In the lift of a robot's lamp mast, a gear motor hangs under this part and turns the lead screw above it through a rigid coupling, so the two must share one axis. The motor's face, 42 mm across, has a 25 mm centring boss 2.5 mm high and four M4 threads on a 32 mm circle, at 45° to the lift's upright plate; that plate stands 26 mm behind the axis, with two 5.5 mm holes 42 mm apart and 5 mm above the motor's face, and rail carriages pass 28 mm to each side of the axis. The motor weighs 0.73 kg and reacts with up to 0.8 N m, inside a dry body, and 200 lifts are built a year.

Alignment matters more than strength here. The motor's weight, 7.2 N at 26 mm, pulls the two plate screws with about 37 N over a lever of 5 mm, and its torque adds 0.8 / 0.042 = 19 N.

I mill the part from 6061 aluminium, with a bored seat of 25.1 mm for the boss. The seat leaves the motor only 0.05 mm to each side, but the plate's 5.5 mm holes let the part itself sit up to 0.25 mm off to either side on its M5 screws, too much for a rigid coupling. I therefore have the plate's screws driven only until the part touches the plate and can still slide; they are tightened last, once the coupling is clamped on both shafts. The part is 10 mm thick, so the plate's screws enter mid-height with 2.5 mm of metal above and below their M5 threads. These are 11.5 mm deep and are cut in a separate set-up.

The width of 54 mm leaves 1 mm to the passing carriages on each side. Four 4.5 mm holes take the motor's screws; the web between them and the seat is only 1.2 mm, and 0.7 mm at the seat's chamfered edge, the thinnest place in the part. That chamfer is on the underside, where the boss enters; on top it would lead nothing in. The part is otherwise the same either way up, so it must be fitted with the chamfer down. The front ends 19 mm from the axis, with 6 mm corner radii.

The part in CadQuery (millimetres):

```python
"""Motor mount. Its plate screws are tightened last, once the coupling has set it on the lead screw's axis."""

import cadquery as cq

DECK_T = 6
POST = 30
POST_Y = 155
LIFT_Y = POST_Y - POST / 2 - DECK_T  # the lift plate's front
SCREW_Y = 108
SUPPORT_W, SUPPORT_FRONT, SUPPORT_SCREWS = 54, 19, 42
LEAD_IN = 0.5
MOUNT_T = 10
MOTOR_PCD = 32
MOTOR_SEAT = 25.1
CLEAR = {3: 3.4, 4: 4.5, 5: 5.5, 6: 6.6, 8: 9}  # ISO 273 medium
PITCH = {3: 0.5, 4: 0.7, 5: 0.8, 6: 1, 8: 1.25, 10: 1.5}


def tapped(plane, points, d, depth):
    """Blind metric threads, drilled three pitches deeper."""
    return plane.pushPoints(points).cboreHole(
        round(d - PITCH[d], 1), d, depth, depth + 3 * PITCH[d]
    )


def support(height, bore):
    """A block round the lead screw's axis that is screwed to the lift plate; its bore is chamfered at the underside."""
    block = (
        cq.Workplane("XY")
        .box(SUPPORT_W, SUPPORT_FRONT + LIFT_Y - SCREW_Y, height, centered=(True, False, False))
        .translate((0, -SUPPORT_FRONT, 0))
        .faces(">Z")
        .workplane(origin=(0, 0, 0))
        .hole(bore)
        .faces("<Z")
        .edges("%CIRCLE")
        .chamfer(LEAD_IN)
        .edges("|Z and <Y")
        .fillet(6)
    )
    return tapped(
        block.faces(">Y").workplane(origin=(0, 0, 0)),
        [(SUPPORT_SCREWS / 2, height / 2), (-SUPPORT_SCREWS / 2, height / 2)],
        5,
        11.5,
    )


result = (
    support(MOUNT_T, MOTOR_SEAT)  # the motor's boss enters from below
    .faces(">Z")
    .workplane(origin=(0, 0, 0))
    .polarArray(MOTOR_PCD / 2, 45, 360, 4)
    .hole(CLEAR[4])
)
```
